Rain and splashed mud must stay out of the electronics on a field robot's deck, to IP54. A thin formed plastic cover stands on the flat deck, and its rim and the deck are both 230 × 168 mm with 16 mm corners. At its foot the cover's inside measures 166.6 × 144 mm. Sixteen spacers, 6 mm across, hold rim and deck 2 mm apart: from the centre, at x ±107 mm with y 0, ±30 and ±60 mm, and at y ±79 mm with x 0 and ±50 mm. An aerial's foot, 8 mm across, passes through at (-107, -15). The rim bends easily, so the seal has to close at light pressure. Ten are needed a year, and the cover comes off for service.

The rim is thin and the spacers fix the gap, so the seal must be soft enough to fill it without lifting the rim between screws. I use soft closed-cell EPDM foam 3 mm thick. Squeezed to 2 mm, it gives up a third of its height. Open-cell foam would still let water through at that squeeze.

It is one flat frame with the same outline as the deck. The opening follows the cover's inside, 166.6 × 144 mm with 9 mm corners, so the foam uses the full width of the rim: about 32 mm at the sides and 12 mm at the ends.

Holes of 6.2 mm let the sixteen spacers stand directly on the deck, and an 8.5 mm hole passes the aerial's foot. At the narrow ends 3.9 mm of foam still runs unbroken inside the spacer holes, so water that follows a screw meets a seal before it reaches the boards.

A laser cuts the outline and all holes from sheet in one go, with no die to make for ten pieces.

CAD program (CadQuery, mm):

```python
"""Cover gasket."""

import cadquery as cq


def paired(*points):
    return [(s * x, y) for x, y in points for s in (1, -1)]


DECK_W = 230
DECK_L = 168
DECK_R = 16
RIM_X, RIM_Y, RIM_STEP, END_STEP, RIM_SPACER_D = 107, 79, 30, 50, 6
END_HOLES = [(k * END_STEP, s * RIM_Y) for k in (-1, 0, 1) for s in (1, -1)]
RIM_HOLES = paired(*[(RIM_X, k * RIM_STEP) for k in range(-2, 3)]) + END_HOLES
COVER_GASKET_T = 3
COVER_T = 2
COVER_SIDE_T = 2.2
COVER_X = 85.5
COVER_Y = 74
COVER_R = 9
AERIAL_AT = (-RIM_X, -15)
SOCKET_HOLE = 8.5


def make_cover_gasket():
    opening = (
        cq.Workplane("XY")
        .rect(2 * (COVER_X - COVER_SIDE_T), 2 * (COVER_Y - COVER_T))
        .extrude(COVER_GASKET_T)
        .edges("|Z")
        .fillet(COVER_R)
    )
    return (
        cq.Workplane("XY")
        .rect(DECK_W, DECK_L)
        .extrude(COVER_GASKET_T)
        .edges("|Z")
        .fillet(DECK_R)
        .cut(opening)
        .faces(">Z")
        .workplane(origin=(0, 0, 0))
        .pushPoints(RIM_HOLES)
        .hole(RIM_SPACER_D + 0.2)
        .pushPoints([AERIAL_AT])
        .hole(SOCKET_HOLE)
    )


result = make_cover_gasket()
```
